- Lid over a mower's keys, opened by hand to about 90 degrees at every use.
- Datum: hinge axis, centre; y rearward, z up.
- Hinge: 4 mm pin, 32 mm long, in two chassis lugs at x = ±8 to ±13. The lugs' front faces stop the open lid at its front edge.
- Deck: z = 22 behind y = 145, falling 0.11 mm per mm to y = 6, then stepping down 22 mm.
- Plan: y = -13 to 245; half width 54 mm in front with round corners, 60 mm at y = 115, 53 mm at the rear.
- A removable key, 29 x 17 mm at y = 183, tops out at z = 35.5. The shut lid must keep it in.
- Two arms of the stop button, 2.8 mm thick, at x = ±45.5 pass the rear edge up to z = 33 and rock down 4 degrees about y = 219, z = 28. Under the lid they reach forward to y = 199.
- Magnets 6 x 3 mm at (±41, 189), faces at z = 22.5: one latches, one is sensed.
- Room: to z = 50. Sun, rain, knocks.
- 30,000 a year.

It is the part the owner handles most, so it should need no paint and survive a knock. Polycarbonate does both.

The shell is 2.4 mm thick. Its crown curves gently both ways, so it sheds rain and feels stiff, and at the key it passes about 1 mm above the top: the key can't come out while the lid is shut. A bevel runs round the sides and front. The lower edge follows the deck's slope and rests on it at the sides and rear.

Two ears stand just outside the chassis lugs, at x = 13.3 to 16.3, with 4.25 mm holes in which the lid turns on the fixed pin. Each hangs on a rib from the front wall out under the crown, which spreads a pull on the open lid. In a gloss, sink marks would show: under this crown a foot should be at most 0.6 x 2.4 = 1.4 mm thick, but the ribs' are up to 2.0 mm, the ears' 2.8 mm, and the walls of the magnets' posts 2.3 mm. Ears with so thin a foot would bear on the pin over only 1 mm instead of 2.5, since they must narrow downward to leave the core.

So the whole outside gets a fine spark-eroded grain from the mould, Ra about 3 µm. At an ear's foot, the worst spot, the plastic is about 3.5 mm deep, 1.1 mm more than the crown. It shrinks by up to 2% in thickness, so the dip is about 1.1 x 0.02 = 0.02 mm: a gloss would mirror it, the matt grain hides it. The sides are grained too, because the front runs round into them without an edge. Their 2 degrees of draft let the grain leave the mould unscuffed.

Two posts hold the magnets half a millimetre off the deck. Notches in the rear wall, 5.4 mm wide at the edge, let the arms move. Their sides taper, so plugs of the core form them.

The model, in CadQuery:

```python
"""Console lid. The brief's datum, the hinge axis, lies at y = -255, z = 200 here; the axes point the same way."""

import math
import cadquery as cq

DRAFT = 1
SLOPE = math.tan(math.radians(DRAFT))
LEAD = 0.5  # lead-in of seats, bores and pins
COVE = 0.5
ROOT = 0.25
CONSOLE_Z, CONSOLE_BEND_Y, CONSOLE_FALL = 222, -110, 0.11
CONSOLE_PLAN = [(54, -268, 36), (60, -140, 500), (53, -10, 0)]
CROWN_Z, CROWN_R, CAMBER_R, LID_WALL, LID_BEVEL = 241, 1500, 500, 2.4, 4
HINGE_Y = -255
HINGE_Z = 200
HINGE_R = 4.4
HINGE_PIN = 4
HINGE_LUGS = (8, 13)
HINGE_EAR = (13.3, 16.3)
STOP_ARM_X = 45.5
STOP_ARM_T = 2.8
STOP_ARM_Z = 233
PIN_PLAY = 0.25
CATCH = (41, -66)
LID_SENSOR = (-41, -66)


def inset(points, by):
    """The same points moved to the left of their line."""
    ways = [(cq.Vector(*b) - cq.Vector(*a)).normalized() for a, b in zip(points, points[1:])]
    out = []
    for p, a, b in zip(points, ways[:1] + ways, ways + ways[-1:]):
        mitre = (a + b) * (1 / (1 + a.dot(b)))
        out.append((p[0] - mitre.y * by, p[1] + mitre.x * by))
    return out


def both_sides(half):
    """Half an outline (x > 0), then its mirror image on the way back."""
    return [*half, *((-p[0], *p[1:]) for p in half[::-1])]


def post(x, y, root, tip, d):
    """A round boss or core from the level root to the level tip, d across at its tip, with draft."""
    h = abs(tip - root)
    return cq.Solid.makeCone(d / 2 + SLOPE * h, d / 2, h, cq.Vector(x, y, root), cq.Vector(0, 0, tip - root))


def rib(a, b, root, tips, t=1.8, draft=0.6):
    """A rib from a to b, t thick at its tip; tips: the level of its tip at each end."""
    a, b = cq.Vector(*a), cq.Vector(*b)
    across, lean = (b - a).normalized().cross(cq.Vector(0, 0, 1)), draft * SLOPE
    wide = t / 2 + lean * max(abs(z - root) for z in tips)
    ends = []
    for p, q, z in ((a, b, tips[0]), (b, a, tips[1])):
        back = lean * abs(z - root)
        foot = p + cq.Vector(0, 0, root)
        top = p + (q - p).normalized() * back + cq.Vector(0, 0, z)
        ends.append(
            cq.Wire.makePolygon(
                [foot + across * wide, top + across * (wide - back), top - across * (wide - back), foot - across * wide],
                close=True,
            )
        )
    return cq.Solid.makeLoft(ends, True)


def outline(corners, splined=lambda p: False):
    """A closed outline with corners (x, y, radius); splined picks the edges drawn as splines by their middle."""
    points = [cq.Vector(*c[:2]) for c in corners]
    count = len(points)
    lines = [cq.Edge.makeLine(a, b) for a, b in zip(points, points[1:] + points[:1])]
    ends, arcs = [], []
    for i, p in enumerate(points):
        radius = corners[i][2]
        if not radius:
            ends.append((p, p))
            continue
        before, after = points[i - 1], points[(i + 1) % count]
        sides = [lines[j] for j in sorted(((i - 1) % count, i))]
        triangle = cq.Face.makeFromWires(cq.Wire.assembleEdges([*sides, cq.Edge.makeLine(before, after)]))
        corner = min(triangle.Vertices(), key=lambda v: (v.Center() - p).Length)
        arc = next(e for e in triangle.fillet2D(radius, [corner]).Edges() if e.geomType() == "CIRCLE")
        arcs.append(arc)
        ends.append(sorted((arc.positionAt(0), arc.positionAt(1)), key=lambda q: (q - before).Length))
    joins = [cq.Edge.makeLine(a[1], b[0]) for a, b in zip(ends[-1:] + ends[:-1], ends)]
    return cq.Wire.assembleEdges([e.toNURBS() if splined(e.Center()) else e for e in joins + arcs])


def side_cut(corners, width=500):
    """A side outline with corners (y, z, radius), drawn right across."""
    side = outline(corners).moved(cq.Location(cq.Plane.named("YZ", (-width / 2, 0, 0))))
    return cq.Workplane(obj=cq.Solid.extrudeLinear(side, [], cq.Vector(width, 0, 0)))


def grown(corners, by):
    """A closed outline with corners (x, y, radius), anticlockwise, moved outward."""
    points = [c[:2] for c in corners]
    moved, out = inset([points[-1], *points, points[0]], -by)[1:-1], []
    for a, b, c, p in zip(corners[-1:] + corners, corners, corners[1:] + corners[:1], moved):
        convex = (b[0] - a[0]) * (c[1] - b[1]) > (b[1] - a[1]) * (c[0] - b[0])
        out.append((*p, max(b[2] + (by if convex else -by), 0.4) if b[2] else 0))
    return out


def drafted(corners, root, tip, by=0.0, angle=DRAFT, splined=lambda p: False):
    """The outline drawn from the level root to the level tip, toward which it narrows."""
    less = abs(tip - root) * math.tan(math.radians(angle))
    wires = [
        outline(grown(corners, g), splined).moved(cq.Location(cq.Vector(0, 0, z)))
        for z, g in ((root, by), (tip, by - less))
    ]
    return cq.Solid.makeLoft(wires, True)


def creases(body, where, least=45):
    """The edges along which the body's skin turns by more than least degrees; where picks them by their middle."""
    faces = [(face, face.Edges()) for face in body.faces().vals()]
    out = []
    for edge in body.edges().vals():
        middle = edge.positionAt(0.5)
        if not where(middle):
            continue
        pair = [face.normalAt(middle) for face, edges in faces if any(edge.isSame(e) for e in edges)]
        if len(pair) == 2 and math.degrees(pair[0].getAngle(pair[1])) > least:
            out.append(edge)
    return body.newObject(out)


def oblong(width, length, radius, x=0.0, y=0.0):
    return [(x + a * width / 2, y + b * length / 2, radius) for a, b in ((1, -1), (1, 1), (-1, 1), (-1, -1))]


def lead_in(mouth, way, d):
    """The chamfer at the mouth of a round hole that runs on in the direction way."""
    return cq.Solid.makeCone(d / 2 + LEAD, d / 2 - 0.1, LEAD + 0.1, cq.Vector(*mouth), cq.Vector(*way))


def round_hole(mouth, way, depth, d):
    """A round hole with its lead-in."""
    hole = cq.Solid.makeCylinder(d / 2, depth, cq.Vector(*mouth), cq.Vector(*way))
    return hole.fuse(lead_in(mouth, way, d))


def magnet_seat(x, y, mouth, way, d=6):
    """A glued disc magnet, 3 thick, lies flush in this."""
    return round_hole((x, y, mouth), (0, 0, way), 3, d + 0.1)


def console_z(y):
    return CONSOLE_Z + min(y - CONSOLE_BEND_Y, 0) * CONSOLE_FALL


def lug(x0, x1, y, z, radius, root, draft=0.6):
    """A hinge lug between x0 and x1, round about (y, z), on a root at another level."""
    way, low = math.copysign(1, root - z), abs(root - z) + radius
    spread = max(draft, DRAFT) * SLOPE * low
    side = side_cut([
        (y - radius - spread, root, 0),
        (y - radius, z - way * radius, radius - 0.1),
        (y + radius, z - way * radius, radius - 0.1),
        (y + radius + spread, root, 0),
    ])
    return side.intersect(
        cq.Workplane(obj=drafted(oblong(abs(x1 - x0), 80, 0, (x0 + x1) / 2, y), root, z - way * (radius + 1), angle=draft))
    )


def pin_hole(y, z, inner, outer, d):
    """A hole along x for a pin that comes from the outer side."""
    way = math.copysign(1, inner - outer)
    return round_hole((outer, y, z), (way, 0, 0), abs(inner - outer), d)


def console_shell(depth):
    section = (
        cq.Sketch()
        .push([(0, CROWN_Z - CAMBER_R)])
        .circle(CAMBER_R - depth)
        .reset()
        .push([(0, CROWN_Z - 40)])
        .rect(150, 120, mode="i")
        .reset()
    )
    walls = drafted(
        both_sides(CONSOLE_PLAN),
        190,
        246,
        1 - depth,
        2,  # the grain outside needs these 2 degrees
        splined=lambda p: not depth or (p.x > 30 and p.y > -220),
    )
    shell = (
        cq.Workplane("XZ")
        .placeSketch(section)
        .revolve(12, (0, CROWN_Z - CROWN_R, 0), (1, CROWN_Z - CROWN_R, 0))
        .intersect(cq.Workplane(obj=walls))
    )
    shell = (
        shell.faces(">Z")
        .edges()
        .filter(lambda e: e.Center().y < CONSOLE_PLAN[-1][1] - 6)
        .chamfer(LID_BEVEL - 0.55 * depth)
    )
    if depth:
        shell = creases(shell, lambda p: p.z > 200, 30).fillet(COVE * depth)
    return shell


def under_console_lid():
    return side_cut([(-290, console_z(-290), 0), (CONSOLE_BEND_Y, CONSOLE_Z, 0), (10, CONSOLE_Z, 0), (10, 170, 0), (-290, 170, 0)], 200)


def crown_z(x, y):
    return CROWN_Z - y * y / (2 * CROWN_R) - x * x / (2 * CAMBER_R)


def arm_notch(side):
    """The stop button's arms pass through the console lid's rear wall."""
    return drafted(oblong(STOP_ARM_T + 2.6, 6, 0, side * STOP_ARM_X, CONSOLE_PLAN[-1][1] - 1), CONSOLE_Z, STOP_ARM_Z + 1, angle=3)


def hinge_hole(side):
    return pin_hole(HINGE_Y, HINGE_Z, side * HINGE_LUGS[1], side * HINGE_EAR[1], HINGE_PIN + PIN_PLAY)


lid = console_shell(0).cut(console_shell(LID_WALL)).cut(under_console_lid())

front, tail, x = CONSOLE_PLAN[0][1], HINGE_Y + 60, sum(HINGE_EAR) / 2
skin = [(front + 0.7, 200), (front + 1, 212), *((y, crown_z(x, y) - LID_WALL / 2) for y in (front + 4.5, tail + 1))]
outside = side_cut([*((y, z, 0) for y, z in skin), (tail + 1, 240, 0), (front - 9, 240, 0), (front - 9, 200, 0)])
for side in (1, -1):  # hinge lugs, each on a rib that runs from the front wall out under the crown
    ear = lug(side * HINGE_EAR[0], side * HINGE_EAR[1], HINGE_Y, HINGE_Z, HINGE_R, 225)
    stem = rib((side * x, front - 1), (side * x, tail), 230, (console_z(front) + 0.5, console_z(tail) + 6), 1.6)
    lid = lid.union(ear.union(stem).cut(outside))
lid = creases(
    lid, lambda p: abs(abs(p.x) - x) < 2 and p.z > crown_z(p.x, p.y) - LID_WALL - 0.3
).fillet(ROOT * LID_WALL)

for spot in (CATCH, LID_SENSOR):
    lid = (
        lid.union(post(*spot, crown_z(*spot) - 1.2, CONSOLE_Z + 0.5, 9))
        .cut(magnet_seat(*spot, CONSOLE_Z + 0.5, 1))
        .cut(post(*spot, CONSOLE_Z + 3.5, crown_z(*spot) - LID_WALL - 0.6, 4.8))
    )
for side in (1, -1):
    lid = lid.cut(hinge_hole(side)).cut(arm_notch(side))

result = lid
```
